To sweep hard floors, a vacuum nozzle lowers three bristle strips and two rubber lips on one swinging frame. Taking the hinge axis at the middle of the head as datum, the strips (76 long, 3 mm thick backs) centre 62.8 mm ahead at 0 and ±86 mm, the lips (98 × 1.5 mm) 22.5 mm ahead at ±75 mm, all with their tops 1 mm below the axis; two cams, sliding crosswise, press 54.5 mm ahead at ±60 mm, from 4 mm above the axis down by up to 4.4 mm, against 7 mm coil springs below that push up at 1 mm above the axis. Open-topped cradles 2.4 mm wide and 4.3 mm across stand at ±65.5 and ±98.5 mm, with a web of the housing at ±82 mm that comes down to 2.2 mm above the axis, an air duct fills the middle 65 mm from 51.5 to 26.5 mm ahead and, with its stays, the middle 48 mm from there back past the lips, and a shoe on the selector can put 50 N on each cam; yearly need, 300,000.

One stiff frame has to reach round the duct and keep 250 mm of bristles level. It is injection moulded in ABS as a front rail and two rear rails, joined by two arms on each side, at 60 and 104 mm. The arms are 8 mm wide with a pair of ribs, which stiffen them without a thick section.

The rails are grooved from below, so bristles and lips are glued in from one side and the grooves draw with the mould. A 4 mm rod across each pair of arms drops into the cradles and needs no separate pin: the housing's webs, 0.2 mm above it, keep it from lifting out.

Cam and spring meet at the same place, so the spring's force goes straight into the cam and does not bend the arm. There a cup 13 mm across takes the spring from below and carries a rounded ridge on top. The ridge gives the cam a narrow line to slide on, and the cup's 2.7 mm wall passes the shoe's load on to the front rail.

CAD program (FreeCAD, mm):

```python
"""Carrier. The hinge axis is at y 72, z 15; x runs along it, y to the rear and z up."""

import math

import FreeCAD as App
import Part
from FreeCAD import Vector

DRAFT = 1
TAPER = 0.011  # of bores and spigots, a side
SIDES = (1, -1)
ROD_Y, ROD_Z, ROD_D, DECK = 72, 15, 4, (14, 16)
ARM_X, ARM_W, ARM_RIB_Z, RAIL_X = (60, 104), 8, 20.5, 125
BRUSH_Y = 9.2
BRUSH_BACK = 3
LIP_X, LIP_Y, LIP = 75, 49.5, (98, 17.5, 1.5)
PAD_Y, PAD_Z, PAD_R, CUP_D = 17.5, 19, 6, 13
SPRING_D = 7


def rectangle(x, y, z, length, width):
    """A level rectangular wire, centred on x and y."""
    corners = [(-1, -1), (1, -1), (1, 1), (-1, 1), (-1, -1)]
    return Part.makePolygon([Vector(x + i * length / 2, y + j * width / 2, z) for i, j in corners])


def skirt(x, y, length, width, depth, draft=DRAFT):
    """A block down from the underside of the deck that narrows toward its foot."""
    inset = 2 * depth * math.tan(math.radians(draft))
    top = rectangle(x, y, DECK[0], length, width)
    foot = rectangle(x, y, DECK[0] - depth, length - inset, width - inset)
    return Part.makeLoft([top, foot], True)


def post(d, z, at=(0, 0), slope=TAPER):
    """A round post or bore, d across at the first z, that narrows toward the second."""
    height = z[1] - z[0]
    return Part.makeCone(d / 2, d / 2 - slope * height, height, Vector(*at, z[0]))


deck_t = DECK[1] - DECK[0]

# a front rail for the bristles and two rear rails for the lips, grooved from below
rails = [(0, BRUSH_Y, 2 * RAIL_X, BRUSH_BACK), *((side * LIP_X, LIP_Y, LIP[0], LIP[2]) for side in SIDES)]
carrier = []
for x, y, length, groove in rails:
    width = groove + 3.6
    rail = Part.makeBox(length, width, deck_t, Vector(x - length / 2, y - width / 2, DECK[0]))
    rail = rail.fuse(skirt(x, y, length, width, DECK[0] - 9))
    carrier.append(rail.cut(skirt(x, y, length + 2, groove + 0.1, DECK[0] - 8, -DRAFT)))

# ribbed arms back to the pivot rod
arms = [
    Part.makeBox(ARM_W, ROD_Y - BRUSH_Y, deck_t, Vector(x - ARM_W / 2, BRUSH_Y, DECK[0]))
    for x in ARM_X
]
rib_y = (PAD_Y + 2.6, ROD_Y - 3)
rib_h = ARM_RIB_Z - DECK[1]
rib_inset = rib_h * math.tan(math.radians(DRAFT))
half_w, half_l = 1.6 / 2, (rib_y[1] - rib_y[0]) / 2
ribs = []
for x in ARM_X:
    for side in SIDES:
        # a wedge narrows along its y, so it is stood upright
        rib = Part.makeWedge(
            -half_w, 0, -half_l, -half_l + rib_inset, -half_w + rib_inset,
            half_w, rib_h, half_l, half_l - rib_inset, half_w - rib_inset,
        )
        rib.Placement = App.Placement(
            Vector(x + 2.8 * side, sum(rib_y) / 2, DECK[1]), App.Rotation(Vector(1, 0, 0), 90)
        )
        ribs.append(rib)
rod = Part.makeCylinder(
    ROD_D / 2,
    ARM_X[1] - ARM_X[0] + ARM_W,
    Vector(ARM_X[0] - ARM_W / 2, ROD_Y, ROD_Z),
    Vector(1, 0, 0),
)

# spring cups, each with a ridge for its cam
cup = (ARM_X[0], PAD_Y)
cup_post = post(CUP_D, (DECK[0], PAD_Z - 1.2), cup)
cup_post.rotate(Vector(*cup, 0), Vector(0, 0, 1), 64)  # the seam goes inside a rib, so the wall stays whole
ridge_z = PAD_R - 1.4
ridge_x = math.sqrt(PAD_R**2 - ridge_z**2)
ridge_at = Vector(cup[0], cup[1] - 2.2, PAD_Z - PAD_R)
start = ridge_at + Vector(-ridge_x, 0, ridge_z)
end = ridge_at + Vector(ridge_x, 0, ridge_z)
arc = Part.Arc(start, ridge_at + Vector(0, 0, PAD_R), end).toShape()
chord = Part.LineSegment(end, start).toShape()
ridge = Part.Face(Part.Wire([arc, chord])).extrude(Vector(0, 2 * 2.2, 0))

arms = (
    arms[0]
    .multiFuse([*arms[1:], *ribs, rod, cup_post, ridge])
    .cut(post(SPRING_D + 0.6, (DECK[0] - 1, DECK[1]), cup))
    .removeSplitter()
)

result = carrier[0].multiFuse([*carrier[1:], arms, arms.mirror(Vector(0, 0, 0), Vector(1, 0, 0))]).removeSplitter()
Part.show(result)
```
